On a leg trainer for people who can't steady their own legs, each lower leg lies in a soft foam trough backed by a steel strip. The foam alone would splay, so something must brace it from behind and at the sides. The datum is the middle of the strip's back face, 155 mm above the pedal axis. The strip is 30 wide and has two holes for M4 screws there, 14 apart across it. The trough begins 3 in front of the datum, is 112 wide at its back and 115 at its rim, has rounded back corners of 30 radius, and reaches about 83 forward. A strap's upper edge passes 11.75 below the screws. A leaning leg pushes sideways with up to 50 N, at worst at the front. Hands and clothing brush past it. We need 6,000 a year.

Fifty newtons at the front of the trough act about 77 mm ahead of the strip. That is 3.85 N m. On a band of 22 × 2 mm, with 17.5 left beside a screw hole, it makes 330 MPa. Mild steel would stay bent; spring steel comes back, with the tip giving about 6 mm on the way. A little give is also kinder to a leg than a rigid frame.

The band is laser-cut and formed into a U. Its straight back is 30 mm, as wide as the strip, and the 46 mm bends start at the strip's edges. Bends this wide can't centre it; the two screws do. The U is 122 wide inside, so it clears the foam's sides by 3.5 to 5 mm and catches them when they lean out. At the back corners the foam reaches 47 mm from the bends' centres, so the band presses 1 mm into it there, and the foam gives. Its legs end 78 forward, just short of the foam's rim, so skin meets foam first.

A width of 22 keeps its lower edge 0.75 clear of the strap. The holes are 4.5 mm for M4. The leg ends have 5 mm corners, and the part is tumbled and powder coated.

The part in CadQuery (millimetres):

```python
"""Calf hoop."""

import cadquery as cq

STRIP_W = 30
M4_CLEAR = 4.5
LEG_ROOM = 100  # between the liners' walls, for the ball of the foot and the lower calf
LINER_T = 6
LINER_HALF = LEG_ROOM / 2 + LINER_T
HOOP_W = 22
HOOP_T = 2
HOOP_BACK = STRIP_W
HOOP_GAP = 5
HOOP_LEG = 32
HOOP_SCREW_Y = 7
HOOP_END_R = 5
HOOP_R = LINER_HALF + HOOP_GAP - HOOP_BACK / 2  # the bends begin at the strip's edges
HOOP_OUTER_R = HOOP_R + HOOP_T

hoop = (
    cq.Workplane("XY")
    .moveTo(-HOOP_LEG - HOOP_R, -HOOP_BACK / 2 - HOOP_OUTER_R)
    .hLine(HOOP_LEG)
    .tangentArcPoint((HOOP_OUTER_R, HOOP_OUTER_R))
    .vLine(HOOP_BACK)
    .tangentArcPoint((-HOOP_OUTER_R, HOOP_OUTER_R))
    .hLine(-HOOP_LEG)
    .vLine(-HOOP_T)
    .hLine(HOOP_LEG)
    .tangentArcPoint((HOOP_R, -HOOP_R))
    .vLine(-HOOP_BACK)
    .tangentArcPoint((-HOOP_R, -HOOP_R))
    .hLine(-HOOP_LEG)
    .close()
    .extrude(HOOP_W / 2, both=True)
    .faces("<X")
    .edges("|Y")
    .fillet(HOOP_END_R)
)

screws = (
    cq.Workplane("YZ")
    .pushPoints([(-HOOP_SCREW_Y, 0), (HOOP_SCREW_Y, 0)])
    .circle(M4_CLEAR / 2)
    .extrude(3 * HOOP_T / 2, both=True)
)

result = hoop.cut(screws)
```
